A tracked carrier's closed hull needs a side wall that links the running gear outside to the structure inside. Positions are (forward, up) in mm from the ground below the bed's middle.

- Outside lies an 8 mm track frame, held by M10 screws at (-564, 201), (-564, 332), (-474, 284.5), and at heights 194 and 332 for -423, -221, 221 and 423. Bosses behind them, most of them on upright ribs, take the bending.
- A gearbox inside has an 86 mm pilot, 2.5 high, at (508, 262.5). Around it, on a 106 mm circle, are four M10 screws at 45° and two M6, above and below.
- The floor and nose sheet's outer face runs (-575, 168), (573, 168), (605, 200), (605, 337), (515, 427). The rear wall's outer face is at -578; the lid's top is at 427.
- Nothing below 150.
- Half the laden weight, 2.7 kN, passes through. Mud and rain stay out.
- 300 a year.

The wall closes the hull and passes shear; the ribs behind the screws deal with bending. So it can be thin, flat sheet: 3 mm S235, laser-cut and welded in, with no fold.

Even if the whole 2.7 kN hung on one M10 screw, the bearing stress would be 2,700 / (10 x 3) = 90 MPa, against a yield of 235. Three millimetres also swallows the gearbox's 2.5 mm pilot, so the track frame lies flat outside.

The outline follows the nose sheet's outer face, so the two can be welded edge to edge. At the bottom it runs to 158, 10 mm below the floor, which gives the floor's weld a corner to lie in.

The pilot hole is 86.3 mm. The M10 holes are 11 mm and the M6 holes 6.6 mm. All are cut in the same pass as the outline, so gearbox and frame screws keep their pattern without a drilling jig.

The model, in CadQuery:

```python
"""Hull side."""

import math
import cadquery as cq

HULL_REAR = -578
HULL_BOTTOM = 158
HULL_TOP = 427
WALL = 3
SHEET = 2
FLOOR_Z, BROW_Y = 168, 515
NOSE_Y, NOSE_Z = 605, 200  # the nose's face and its lower edge lie behind the tracks' lugs
REAR_IN = HULL_REAR + WALL
NOSE = [(NOSE_Y, NOSE_Z), (NOSE_Y, HULL_TOP - (NOSE_Y - BROW_Y)), (BROW_Y, HULL_TOP)]
RIB = 20
RIB_TOP = FLOOR_Z + SHEET + RIB
MEMBER = 30
MEMBER_Y = (-440, 238, 440)
BOSS_D = 22
SIDE_RIB_T = 4
MOTOR_RIB_Y = [y - (MEMBER + SIDE_RIB_T) / 2 for y in MEMBER_Y[1:]]
SIDE_RIB_Y = [-y for y in MOTOR_RIB_Y]
PANEL_D = 22
LINK = 60
CORD = 6
WHEEL_R = 67.5
TOP_Z = 284.5
TEETH = 10
SPROCKET_Y = 508
ROOT_R = round(TEETH * LINK / math.tau, 1) - CORD
SPROCKET_Z = TOP_Z + WHEEL_R - ROOT_R
BOLT_ROWS, CORNER_Y = (194, 332), REAR_IN + BOSS_D / 2  # two rows, each bolt on an upright rib or in the hull's rear corner
CLAMP_BOLTS = [(-474, TOP_Z), (SIDE_RIB_Y[1], BOLT_ROWS[1])]  # they also hold the idler's slider
CORNER_BOLTS = [(CORNER_Y, RIB_TOP + BOSS_D / 2), (CORNER_Y, BOLT_ROWS[1])]  # the lower one's boss lies on the sill
FRAME_BOLTS = CORNER_BOLTS + [(y, z) for y in (*SIDE_RIB_Y, *MOTOR_RIB_Y) for z in BOLT_ROWS if (y, z) not in CLAMP_BOLTS]
REDUCER_PILOT = (86, 2.5)
REDUCER_SCREWS = 2
HOUSING_CIRCLE = 106
CLEAR = {3: 3.4, 4: 4.5, 5: 5.5, 6: 6.6, 8: 9, 10: 11, 12: 13.5, 16: 16.5, PANEL_D: 22.4}


def bolt_circle(diameter, count, first=0):
    return [(diameter / 2 * math.cos(a), diameter / 2 * math.sin(a)) for a in (math.radians(first + k * 360 / count) for k in range(count))]


def round_sprocket(count, first):
    return [(SPROCKET_Y + y, SPROCKET_Z + z) for y, z in bolt_circle(HOUSING_CIRCLE, count, first)]


result = (
    cq.Workplane("XY")
    .polyline([(HULL_REAR, HULL_BOTTOM), (NOSE_Y - NOSE_Z + HULL_BOTTOM, HULL_BOTTOM), *NOSE, (HULL_REAR, HULL_TOP)])
    .close()
    .extrude(WALL)
    .edges("|Z and >X")
    .fillet(4)
    .faces(">Z")
    .workplane(origin=(0, 0, WALL))
    .pushPoints([(SPROCKET_Y, SPROCKET_Z)])
    .hole(REDUCER_PILOT[0] + 0.3)
    .pushPoints(FRAME_BOLTS + CLAMP_BOLTS + round_sprocket(4, 45))
    .hole(CLEAR[10])
    .pushPoints(round_sprocket(REDUCER_SCREWS, 90))
    .hole(CLEAR[6])
)
```
